- Holds the owner's video antenna at the tail of a small quadcopter that often hits walls. The antenna should give way and spring back.
- Datum: a 2.6 mm hole in the floor it stands on, on the craft's centreline.
- A plate lies 8 mm above the floor and ends 0.5 mm ahead of the hole; it is screwed down after this part is in.
- Behind, the floor rises at 50°, starting 2.5 mm from the hole. Ahead, a screw post begins 5.9 mm away.
- The craft's tail overhangs to 5.8 mm behind the hole, about 21 mm up. The antenna must pass it.
- Antenna stems measure 3 to 3.4 mm; the lead continues forward under the plate.
- 12,000 a year.

TPU bends in a crash and comes back, and it grips, so one soft moulding does the whole job without a screw.

The foot stands 8.3 mm high in the 8 mm gap, so the plate squeezes it by 0.3 mm and keeps it down. A 2.6 mm peg, 2 mm long, stops it sliding, and its back follows the 50 degree ramp, which stops it turning.

An upright antenna would strike the overhanging tail. The tube therefore leans back, 50 degrees above level, and the stem passes the tail with more than 4 mm to spare.

One plain bore can't grip both 3 and 3.4 mm. I make it 3.5 mm with three round ribs that leave 2.8 mm between them; they press into any stem in the range. They start gently behind the mouth, so the stem enters easily. The bore runs out at the foot's lower front, where the lead leaves.

The mould parts at the middle plane, and a fluted slide forms bore and ribs.

The part in FreeCAD (millimetres):

```python
"""Antenna holder."""

import FreeCAD as App
import Part
from FreeCAD import Vector
from math import radians, tan

PLATE_Z = 28.5
LEAD_IN = 0.3
CROWN_R = 31.5
CROWN_SLOPE = 9.5
WELL_Z = 20.5
WELL_Y = 41
WELL_RAMP = 50
WELL_R = 3
PEG_Y, PEG_D, PEG_L = 38.5, 2.6, 2  # locates the antenna holder
PLATE_TAIL = [(14.5, 29), (7.5, 38)]
HOLDER_MOUTH, HOLDER_TILT, HOLDER_D, HOLDER_BORE, HOLDER_W, HOLDER_FRONT = (44, 30.8), 50, 6.2, 3.5, 7, 34.5
HOLDER_GRIP_D, HOLDER_RIB_D, HOLDER_RIB_RUN = 2.8, 0.8, 1.5  # three ribs grip stems of 3 to 3.4
HOLDER_BORE_L, HOLDER_SQUEEZE = 14.5, 0.3  # the plate presses it onto the floor


def slope(angle):
    return tan(radians(angle))


def side_prism(corners, half_width):
    """An outline (y, z, radius) drawn across the craft."""
    points = [Vector(-half_width, y, z) for y, z, r in corners]
    prism = Part.Face(Part.makePolygon(points + points[:1])).extrude(Vector(2 * half_width, 0, 0))
    for y, z, r in corners:
        if r:
            middle = Vector(0, y, z)
            prism = prism.makeFillet(r, [e for e in prism.Edges if e.CenterOfMass.distanceToPoint(middle) < 1e-4])
    return prism


def turned(profile):
    """A profile (r, z) turned about z."""
    points = [Vector(r, 0, z) for r, z in profile]
    face = Part.Face(Part.makePolygon(points + points[:1]))
    return face.revolve(Vector(0, 0, 0), Vector(0, 0, 1), 360)


def crown_z(r):
    return PLATE_Z - max(r - CROWN_R, 0) * slope(CROWN_SLOPE)


HOLDER_PLACE = App.Placement(Vector(0, *HOLDER_MOUTH), App.Rotation(Vector(1, 0, 0), HOLDER_TILT - 90))


def holder_bore():
    """The bore for the stem, less three round ribs that run in from its mouth."""
    at = (HOLDER_GRIP_D + HOLDER_RIB_D) / 2
    bore = Part.makeCylinder(HOLDER_BORE / 2, HOLDER_BORE_L, Vector(0, 0, -HOLDER_BORE_L))
    rib = turned([(0, -LEAD_IN), (HOLDER_RIB_D / 2, -LEAD_IN - HOLDER_RIB_RUN), (HOLDER_RIB_D / 2, -HOLDER_BORE_L), (0, -HOLDER_BORE_L)])
    rib = rib.translated(Vector(at, 0, 0))
    return bore.cut([rib.rotated(Vector(0, 0, 0), Vector(0, 0, 1), angle) for angle in (90, 210, 330)])


def make_antenna_holder():
    """Takes the video antenna's stem. Its origin is the tube's mouth, with the tube along -z."""
    top, ramp_z = PLATE_Z + HOLDER_SQUEEZE, crown_z(WELL_Y + 5)
    ramp_y = WELL_Y + (ramp_z - WELL_Z) / slope(WELL_RAMP)
    foot = [(HOLDER_FRONT + 2, WELL_Z, 0), (WELL_Y, WELL_Z, WELL_R), (ramp_y, ramp_z, 0), (WELL_Y, PLATE_Z - 1, 0), (PLATE_TAIL[-1][1], top, 0), (HOLDER_FRONT, top, 0), (HOLDER_FRONT, WELL_Z + 4, 3)]
    to_holder = HOLDER_PLACE.inverse().toMatrix()
    holder = Part.makeCylinder(HOLDER_D / 2, 8, Vector(0, 0, -8))
    holder = holder.fuse(side_prism(foot, HOLDER_W / 2).transformed(to_holder)).removeSplitter()
    peg = Part.makeCylinder(PEG_D / 2, PEG_L, Vector(0, PEG_Y, WELL_Z - PEG_L))
    holder = holder.fuse(peg.transformed(to_holder)).removeSplitter()
    return holder.cut(holder_bore()).removeSplitter()


result = make_antenna_holder()
Part.show(result)
```
